Cross beam for a pipetting robot's gantry; 150 a year. It carries the head on a rail and itself travels front to back. Dimensions run from its middle, top and front face.

- Ends: it hangs from flat plates on carriages 592 mm apart. Their holes lie 248 and 267 mm out, 10 and 30 mm back. Fixed ledges 554 mm apart limit its length.
- Front: 15 mm rail, 530 mm long, 32 mm down, M4 holes every 60 mm; 6 mm stop pins 269.2 mm out, 44.5 mm down; M5 sensor 250 mm right, 19.5 mm down.
- Belt drive, 70 mm down: NEMA 17 motor, 48 mm long, 245 mm right; idler block with M4 screws 246 and 262 mm left.
- Cables: M3 screws behind, 252 and 266 mm right, 32 mm down; on top, two 120 mm right, 16 and 24 mm back, and one 138 mm right, 20 mm back.

Pressing tips on pushes the head up with 300 N, 77.5 mm in front of the face.

The beam is bent and twisted at once. The 300 N acts 97.5 mm in front of the beam's centre, which makes 29 N m of twist, so I want a closed section. Aluminium box of 100 x 40 mm with 5 mm walls is sawn to length, milled and anodised. In mid-span it bends 300 × 592³ / (48 × 70,000 × 1.51 million) = 0.012 mm.

At 550 mm it clears the ledges by 2 mm at each end.

Sawn profile is not flat enough to guide a rail, so the rail lies in a milled seat 0.5 mm deep. The seat is 16 mm wide, and the 15 mm rail is pushed against its lower edge, which sets it straight. The top has milled seats at both ends for the hanging plates.

The motor goes in through a 44 mm square window in the back and bolts to the inside of the front wall. Only 13 mm of it then sticks out behind. A 12 mm hole behind the sensor lets its lock nut in. The 5 mm walls carry the M4 threads directly; in the seats 4.5 mm is left, still more than the screw's diameter.

The model, in build123d:

```python
"""X beam, drawn lying on its back: x runs right from its middle, y up from its underside, z forward from its front face. BACK points to its top here."""

from collections import namedtuple
from build123d import *

BACK = (0, 1, 0)
BOTH = (-1, 1)
HANGING = (Align.CENTER, Align.CENTER, Align.MAX)
CUT = Mode.SUBTRACT
CLEAR = {2.5: 2.9, 3: 3.4, 4: 4.5, 5: 5.5, 8: 9}


def grid(xs, ys):
    return [(x, y) for x in xs for y in ys]


def pair(half, middle=0):
    return middle - half, middle + half


def row(count, pitch, middle=0):
    return [middle + (k - (count - 1) / 2) * pitch for k in range(count)]


SIDE = 325
SHEET = 2
INNER = SIDE - SHEET
Rail = namedtuple("Rail", "wide high waist pitch screw sink top gap across long holes deep")
HEAVY = Rail(15, 15, 11, 60, 4, 5.3, 28, 4.3, 34, 61.4, 13, 5)
SKIM, RAIL_SEAT = 0.5, 16  # the rail and the hanging plates (shoes) lie on milled seats, the rail against the lower edge of its seat
PIN_HOLE = 5.98
BESIDE = 12.5
BUFFER = 9
Motor = namedtuple("Motor", "side holes screw deep")
NEMA17 = Motor(42.3, 15.5, 3, 4.5)
PILOT = 22
IDLER_SLOTS = (18, 34)
CHAIN_HOLES = grid([10], pair(4))
Y_RAIL_IN = 27
X_BEAM = (550, 100, 40)
X_WALL = 5
Y_RAIL_X = INNER - Y_RAIL_IN
SHOE = ((-56, 17), pair(20))
SHOE_HOLES = grid((-48, -29), pair(10))
MOTOR_WINDOW = (44, 44, 5)
X_CHAIN = (110, -113, -2)
FIXED_ANCHOR = 28
X_RAIL_H, X_RAIL_L, X_BELT_H, X_MOTOR, X_IDLER, X_SENSOR, X_REACH, X_BLOCKS = 68, 530, 30, 245, -228, 250, 203, pair(31)
X_STOPS = pair(X_REACH + X_BLOCKS[1] + (HEAVY.long + BUFFER) / 2)
Y_CARRIER_HOLES = grid((252, 266), [68])


def facing(way, points, x=None):
    """A place at each point, with its z along way."""
    return [Plane(p, x_dir=x, z_dir=way).location for p in points]


def above(z, points):
    return [Pos(x, y, z) for x, y in points]


def below(z, points):
    return [Pos(x, y, z) * Rot(180, 0, 0) for x, y in points]


def block(xs, ys, zs, mode=Mode.ADD):
    with Locations([tuple(sum(span) / 2 for span in (xs, ys, zs))]):
        Box(*(abs(b - a) for a, b in (xs, ys, zs)), mode=mode)


def drill(places, d, depth):
    with Locations(*places):
        Cylinder(d / 2, depth, align=HANGING, mode=CUT)


def rail_holes(rail, length, middle=0):
    return row(int((length - 12) // rail.pitch) + 1, rail.pitch, middle)


def square(half, x=0, y=0):
    return grid(pair(half, x), pair(half, y))


long, high, deep = X_BEAM
with BuildPart() as beam:
    block(pair(long / 2), (0, high), (-deep, 0))
    block(pair(long / 2), (X_WALL, high - X_WALL), (X_WALL - deep, -X_WALL), CUT)
    block(pair(long / 2), pair(RAIL_SEAT / 2, X_RAIL_H + (RAIL_SEAT - HEAVY.wide) / 2), (-SKIM, 0), CUT)
    for s in BOTH:
        block((s * (Y_RAIL_X + SHOE[0][0] - 1), s * long / 2), (high - SKIM, high), (-deep, 0), CUT)
    with BuildSketch(Plane.XY.offset(-deep)):  # the motor goes in through the back
        with Locations((X_MOTOR, X_BELT_H)):
            RectangleRounded(*MOTOR_WINDOW)
    extrude(amount=X_WALL, mode=CUT)
    drill(above(0, [(X_MOTOR, X_BELT_H)]), PILOT + 0.2, X_WALL)
    drill(above(0, square(NEMA17.holes, X_MOTOR, X_BELT_H)), CLEAR[3], X_WALL)
    drill(above(0, grid(rail_holes(HEAVY, X_RAIL_L), [X_RAIL_H]) + [(X_IDLER - slot, X_BELT_H) for slot in IDLER_SLOTS]), 4, X_WALL)
    drill(above(0, grid(X_STOPS, [X_RAIL_H - BESIDE])), PIN_HOLE, X_WALL)
    drill(above(0, [(X_SENSOR, X_RAIL_H + BESIDE)]), 5, X_WALL)
    drill(below(-deep, [(X_SENSOR, X_RAIL_H + BESIDE)]), 12, X_WALL)
    drill(below(-deep, Y_CARRIER_HOLES), 3, X_WALL)
    drill(facing(BACK, [(s * (Y_RAIL_X + x), high, y - deep / 2) for s in BOTH for x, y in SHOE_HOLES]), 4, X_WALL)
    drill(facing(BACK, [(X_CHAIN[0] + x, high, y - deep / 2) for x, y in (*CHAIN_HOLES, (FIXED_ANCHOR, 0))]), 3, X_WALL)

result = beam.part
```
